A camera pod is a tube with a sealed plate at each end. This one closes the rear, where nothing is mounted.

The tube's end, measured from its centre:
- outside 90 mm wide and 100 mm high, with corners of radius 5 mm;
- walls 2.5 mm thick, so the sealing land is narrow;
- M4 threads 11 mm deep at 39 mm to each side, 44 mm up and down.

A rubber gasket, 1.5 mm thick, lies between and is to be squeezed to about 1.2 mm, also half-way between the screws. The pod must keep out wet coal dust and splashes (IP54). The screws should be M4 × 16, the size used at the pod's other end. Demand is 300 plates a year.

The only hard task is to press the gasket evenly with four corner screws that stand 78 and 88 mm apart. A thin plate would bow between them and let the gasket go slack, so stiffness sets the thickness.

I take 6 mm of 5052 aluminium. At mid-side I expect it to keep the squeeze at 16% or more, against 20% at the screws; this is an estimate, to be proved in a splash test.

The plate is flat, so a laser cuts the outline of 90 × 100 with its 5 mm corners, flush with the tube. The four 4.5 mm holes are finished by drill.

With 16 mm screws, 6 mm of plate and 1.2 mm of gasket leave 8.8 mm of thread engaged, within the 11 mm at hand. The heads simply stand on the rear face, so no counterbores are needed.

CAD program (CadQuery, mm):

```python
"""Pod back."""

import cadquery as cq

CLEAR = {2: 2.4, 3: 3.4, 4: 4.5, 5: 5.5, 6: 6.6, 8: 9}  # clearance holes, ISO 273
POD_W = 90
POD_H = 100
POD_R = 5
BACK_T = 6
POD_SCREWS = [(a * (POD_W / 2 - 6), b * (POD_H / 2 - 6)) for a in (-1, 1) for b in (-1, 1)]

result = (
    cq.Workplane("XY")
    .box(POD_W, POD_H, BACK_T, centered=(True, True, False))
    .edges("|Z")
    .fillet(POD_R)
    .faces(">Z")
    .workplane(origin=(0, 0, BACK_T))
    .pushPoints(POD_SCREWS)
    .hole(CLEAR[4])
)
```
